- Centre shaft of a drone's lift motor, in rain; four to an aircraft, 800 a year.
- Datum: lower face of the lower bearing, heights upward (mm).
- Bearings: two 6001 (12 bore, 8 wide), at 0 to 8 and 21.5 to 29.5. Loose spacers fill 8 to 21.5 and 29.5 to 43.
- Motor bell: boss from 43 to 55, bore 12.47. It must be centred without shake.
- Propeller hub: a 4 mm plate on the boss, with a 16.1 hole to be centred.
- Load: 270 N of lift, from the bell up into the bearings. Torque goes from bell to hub directly.
- The bearings must come off for replacement, from below.

Lift should not hang on a press fit alone. A 16 mm head on top of the bell's boss carries it, and an M5 thread in the lower end takes a screw and washer that clamp both bearings and spacers against the bell. The shaft stops 0.3 mm short of the lower bearing's face, so the washer presses on the bearing and not on the shaft.

The bearing seat is 12.005 mm, a light grip. Only inside the boss does it step up to 12.5 mm, tight in the 12.47 mm bore, so the long seat passes the bell freely during assembly.

The head is 3.5 mm high, below the 4 mm hub plate's top, and centres its hole. I turn it from 303 stainless, which machines well and needs only passivating against rain. Both seats and the thread are cut in one chucking, so they run true.

CAD program (FreeCAD, mm):

```python
"""Shaft. The lower face of the lower bearing is at z = 41, so heights here are 41 mm more than the brief's."""

import FreeCAD as App
import Part
from FreeCAD import Vector

PITCH = {3: 0.5, 4: 0.7, 5: 0.8, 6: 1.0, 8: 1.25}
TAP_DRILL = {3: 2.5, 4: 3.3, 5: 4.2, 6: 5.0, 8: 6.8}
LEAD_IN = 0.5
BEARING_BORE = 12
BEARING_Z = 41
BELL_TOP = 87
BELL_WEB = 3
BEARING_PRESS, BELL_SEAT_D, SHAFT_HEAD, SHAFT_SHORT, SHAFT_THREAD = 0.005, 12.5, (16, 3.5), 0.3, 12
HUB_Z = 96
FLIP = App.Rotation(Vector(1, 0, 0), 180)


def bore(shape, places, d, depth):
    """Flat-bottomed holes, from each place down its -z."""
    hole = Part.makeCylinder(d / 2, depth, Vector(0, 0, -depth))
    return shape.cut([hole.transformed(place.toMatrix()) for place in places])


def blind_thread(shape, places, d, depth):
    """A thread, and the tap drill's hole three pitches deeper."""
    shape = bore(shape, places, d, depth)
    return bore(shape, places, TAP_DRILL[d], depth + 3 * PITCH[d])


def lathe_profile(points):
    """Half a section, as (radius, z)."""
    corners = [Vector(r, 0, z) for r, z in points]
    return Part.Face(Part.makePolygon(corners + corners[:1]))


BELL_UNDER = BELL_TOP - BELL_WEB


def shaft_points():
    """The bearings' seat is k5 and passes the bell freely; the step above it is tight in the bell, and the head is the hub's pilot."""
    r, seat, tip, head_r, top = (BEARING_BORE + BEARING_PRESS) / 2, BELL_SEAT_D / 2, BEARING_Z + SHAFT_SHORT, SHAFT_HEAD[0] / 2, HUB_Z + SHAFT_HEAD[1]
    return [(0, tip), (r - LEAD_IN, tip), (r, tip + LEAD_IN), (r, BELL_UNDER), (seat, BELL_UNDER + 1), (seat, HUB_Z - 1.5), (seat - 0.3, HUB_Z - 1.5), (seat - 0.3, HUB_Z), (head_r, HUB_Z),
            (head_r, top - LEAD_IN), (head_r - LEAD_IN, top), (0, top)]


part = lathe_profile(shaft_points()).revolve(Vector(0, 0, 0), Vector(0, 0, 1), 360)
part = blind_thread(part, [App.Placement(Vector(0, 0, BEARING_Z + SHAFT_SHORT), FLIP)], 5, SHAFT_THREAD)

result = part.removeSplitter()
Part.show(result)
```
